Cross-recess screws on brake levers and lamps call for a PH1 driver in a folding pocket tool. It shares an axle with two other tools.

Interfaces, from the axle's centre with x along the folded frame:
- PH1 point to ISO 8764, at least 45 mm from the axle.
- Axle 5.8 mm thick, between 12 mm washers 4.0 mm apart that hold the tool by friction.
- Folded, it lies on a round stop 7.5 mm thick at x = 33.5, y = -0.7.
- At x = 67 a ring of 8 mm radius stands in its way.

It is turned by hand, either in line with the frame or at a right angle to it, so torque must pass from the eye to the point. It will get wet. The works makes 100,000 a year and wants to avoid a special cutter for each flute.

The 4 mm layer between the washers sets the bar: 4 mm hexagon, whose flats give the washers a face to rub on. It is curled soft to a 6.1 mm eye, and its shank leaves on a tangent to lie over the stop.

The point is cut before hardening. A cone of 26.5 degrees to the axis ends in a 1.3 mm flat. One 90 degree vee cutter then makes all four flutes, with the shank indexed between cuts. The flutes are open at the tip, deepen the cross there and run out in the shank about 10 mm back, so the cutter needs no blind stop.

A reach of 58 mm leaves about 2 mm to the ring at the far pivot. 42CrMo4, hardened, keeps the thin wings of the cross from rounding over, and nickel plating keeps off rust.

CAD program (FreeCAD, mm):

```python
"""Cross driver."""

import math

import FreeCAD as App
import Part
from FreeCAD import Vector

TOOLS = {"Hex key 5": (5, 58.5, 111), "Flat driver": (3.5, 59.5, 90), "Cross driver": (4, 58, 68),
         "Hex key 4": (4, 57.5, 205), "Hex key 3": (3, 54, 220), "Hex key 2.5": (2.5, 51, 233)}
BAR_UNDER = 0.03  # key bar is drawn this much under its size, so that the plated flats hold ISO 2936
EYE_BORE, EYE_WRAP = 6.1, 280  # the largest bar curls little tighter, and each tail ends clear of its shank
POINT_D, POINT_ANGLE = 1.3, 26.5  # ISO 8764, PH1
FLUTE_ROOT, FLUTE_ANGLE, FLUTE_WORK, FLUTE_L = 0.35, 7, 4, 11  # the flutes are plain 90 degree vees


def eye_radius(name):
    """Of the bar's centre line. A hexagon has its flats to the washers and a corner to the axle."""
    size = TOOLS[name][0]
    return EYE_BORE / 2 + (size / 2 if name == "Flat driver" else size / math.sqrt(3))


def tip_point(name):
    return Vector(TOOLS[name][1], eye_radius(name), 0)


def curled_bar(name):
    """The shank runs along x and leaves the eye on a tangent."""
    size, reach, _ = TOOLS[name]
    centre = Vector(0, eye_radius(name), 0)
    if name == "Flat driver":
        outline = Part.Wire(Part.makeCircle(size / 2, centre, Vector(1, 0, 0)))
    else:
        corners = (size - BAR_UNDER) / math.cos(math.radians(30))
        points = [
            centre + Vector(0, math.cos(math.radians(a)), math.sin(math.radians(a))) * (corners / 2)
            for a in range(0, 360, 60)
        ]
        outline = Part.makePolygon(points + points[:1])
    section = Part.Face(outline)
    shank = section.extrude(Vector(reach, 0, 0))
    eye = section.revolve(Vector(0, 0, 0), Vector(0, 0, 1), EYE_WRAP)
    return shank.fuse(eye).removeSplitter()


def pointed(name, land, angle):
    """The curled bar with a cone at its end."""
    size, tip = TOOLS[name][0], tip_point(name)
    length = (size - land / 2) / math.tan(math.radians(angle))
    points = [tip + Vector(0, land / 2, 0), tip + Vector(0, size, 0), tip + Vector(-length, size, 0)]
    profile = Part.Face(Part.makePolygon(points + points[:1]))
    cone = profile.revolve(tip, Vector(-1, 0, 0), 360)
    return curled_bar(name).cut(cone)


def flute_line(size):
    """Distance from the tip and from the axis of a flute's root, which runs out in the shank."""
    return [(0, FLUTE_ROOT), (FLUTE_WORK, FLUTE_ROOT + FLUTE_WORK * math.tan(math.radians(FLUTE_ANGLE))),
            (FLUTE_L, 0.6 * size)]


name = "Cross driver"

size, tip = TOOLS[name][0], tip_point(name)
vees = []
for back, root in flute_line(size):
    points = [
        tip + Vector(-back, root, 0),
        tip + Vector(-back, root + size, size),
        tip + Vector(-back, root + size, -size),
    ]
    vees.append(Part.makePolygon(points + points[:1]))
flute = Part.makeLoft(vees, True, True)

driver = pointed(name, POINT_D, POINT_ANGLE)
for turn in range(0, 360, 90):
    driver = driver.cut(flute.rotated(tip, Vector(-1, 0, 0), turn))

result = driver
Part.show(result)
```
